Fixed outer tube of a lifting camera column on an outdoor robot. A square mast slides inside it, and a rain sleeve moves over it. Heights are from the tube's foot.

- Foot plate: four M6 screws from below, at ±63.5 mm both ways.
- Mast: 120 mm square. Four guide pads, 40 mm high, hang on the tube's inner faces with centres at 662 mm. Pad and shim fill 15 mm. Two flush M4 screws each, ±22 mm from the middle. The mast's own four pads, 70 mm wide, slide on the same faces, with centres from 120 mm (mast down) to 420 mm (mast up).
- Sleeve: inner faces 82.5 mm from the axis; on the diagonals its screw ports come in to 106 mm.
- Rear face, 44 mm off centre: limit switches at 165 and 465 mm, each on two flush M3 screws 16 mm apart, and a 20 mm grommet hole at 25 mm.
- Side load 110 N, 1 m above the foot.
- Quantity: 60 a year.

The tube needs straight inner faces and threads at its foot, and both come free with an extrusion. It is 6063-T6, 156 mm square with 3 mm walls, so the inner faces lie 150 mm apart: the mast plus two pad stacks.

Strength doesn't set the wall. 110 N·m over roughly 95,000 mm³ at the grommet hole is 1.2 MPa. The flush M4 heads do, since their countersinks are 2.5 mm deep.

A plain square with 5 mm corners would reach 108 mm on the diagonal and hit the sleeve's ports. The corners are therefore chamfered by 17 mm, which leaves 8 mm. Each holds a screw port, tapped M6 18 mm deep from below.

At 682 mm long, the tube ends level with the pads' tops. After sawing it is drilled for pads, switches and grommet, and painted on the outside against the weather. The inner faces are masked and stay bare, since the mast's pads slide on them.

The model, in build123d:

```python
"""Column tube. z is the height above the ground under the robot; the tube's foot is at FOOT_TOP, 239.74."""

import math
from build123d import *

def ring(count, circle, first=0):
    """Holes spaced evenly on a bolt circle."""
    turns = [math.radians(first + 360 * k / count) for k in range(count)]
    return [(circle / 2 * math.cos(t), circle / 2 * math.sin(t)) for t in turns]


def four(x, y):
    """Four holes at the corners of a rectangle."""
    return [(x, y), (-x, y), (-x, -y), (x, -y)]


def tan(degrees):
    return math.tan(math.radians(degrees))


CORE = {3: 2.5, 4: 3.3, 5: 4.2, 6: 5, 8: 6.8, 10: 8.5}
CLEAR = {3: 3.4, 4: 4.5, 5: 5.5, 6: 6.6, 8: 9, 10: 11}
SHEET = 3.04
STROKE = 300
TUB_TOP = 224
DECK_Z = TUB_TOP + SHEET
WALL_HOLE = 20
FOOT = (366, 190, 12.7)
FOOT_TOP = DECK_Z + FOOT[2]
TUBE, TUBE_WALL, TUBE_CHAMFER, TUBE_TOP, TUBE_PORT = 156, 3, 17, 922, 63.5
PORT_WALL = 3
PAD_SCREW_X = 22
PADS_Z = (360, 902)
SWITCH_X, SWITCHES_Z, SWITCH_SCREW_Z = 44, (405, 405 + STROKE), 8
SWITCH_GROMMET_Z = 265
DOWN = (Align.CENTER, Align.CENTER, Align.MAX)


def level(z):
    return Plane.XY.offset(z)


def under(z):
    """The underside at z, with x and y as seen from above."""
    return [Pos(0, 0, z), Rot(180, 0, 0)]


def spots(on, points):
    """The places of holes on a face."""
    first, last = on if isinstance(on, list) else (Location(on) if isinstance(on, Plane) else on, Location())
    return [first * Pos(*p) * last for p in points]


def hole(on, points, d, depth):
    with Locations(*spots(on, points)):
        Cylinder(d / 2, depth, align=DOWN, mode=Mode.SUBTRACT)


def countersunk(on, points, size, depth):
    """For ISO 10642 heads, 2.24 d across."""
    hole(on, points, CLEAR[size], depth)
    with Locations(*spots(on, points)):
        Cone(size / 2, 1.12 * size, 0.62 * size, align=DOWN, mode=Mode.SUBTRACT)


def tube_plan(grow=0):
    """The outline of the fixed column."""
    with BuildSketch() as plan:
        Rectangle(TUBE + 2 * grow, TUBE + 2 * grow)
        chamfer(plan.vertices(), TUBE_CHAMFER + 2 * grow * tan(22.5) / math.sqrt(2))
        fillet(plan.vertices(), 5 + grow)
    return plan.sketch


SIDES = [Rot(0, 0, 90 * k) for k in range(4)]


def on_side(turn, half, z):
    """A place on one of a square tube's four sides; the first side looks to the rear."""
    return turn * Location(Plane((0, half, z), (-1, 0, 0), (0, 1, 0)))


def hollow(outline, inside, port, size, root=0):
    """An extruded section with a screw port in each corner."""
    with BuildSketch() as room:
        add(inside)
        with Locations(*four(port, port)):
            Circle(CORE[size] / 2 + PORT_WALL, mode=Mode.SUBTRACT)
        with Locations(*[Location((x, y), math.degrees(math.atan2(y, x))) for x, y in four(port, port)]):
            Rectangle(20, CORE[size] + 2 * PORT_WALL, align=(Align.MIN, Align.CENTER), mode=Mode.SUBTRACT)
    bore = room.faces().sort_by(SortBy.AREA)[-1]
    with BuildSketch() as section:
        add(outline)
        add(Face(bore.outer_wire().offset_2d(-root).offset_2d(root)) if root else bore, mode=Mode.SUBTRACT)
        with Locations(*four(port, port)):
            Circle(CORE[size] / 2, mode=Mode.SUBTRACT)
    return section.sketch


def tube_section():
    return hollow(tube_plan(), tube_plan(-TUBE_WALL), TUBE_PORT, 6)


PAD_SCREWS = ring(2, 2 * PAD_SCREW_X)
SWITCH_SCREWS = [(SWITCH_X, s * SWITCH_SCREW_Z) for s in (-1, 1)]
SWITCH_GROMMET = on_side(SIDES[0], TUBE / 2, SWITCH_GROMMET_Z) * Pos(SWITCH_X, 0)

with BuildPart() as tube:
    extrude(level(FOOT_TOP) * tube_section(), amount=TUBE_TOP - FOOT_TOP, dir=(0, 0, 1))
    hole(under(FOOT_TOP), four(TUBE_PORT, TUBE_PORT), 6, 18)
    for turn in SIDES:
        countersunk(on_side(turn, TUBE / 2, PADS_Z[1]), PAD_SCREWS, 4, TUBE_WALL)
    for z in SWITCHES_Z:
        countersunk(on_side(SIDES[0], TUBE / 2, z), SWITCH_SCREWS, 3, TUBE_WALL)
    hole(SWITCH_GROMMET, [(0, 0)], WALL_HOLE, TUBE_WALL)

result = tube.part
```
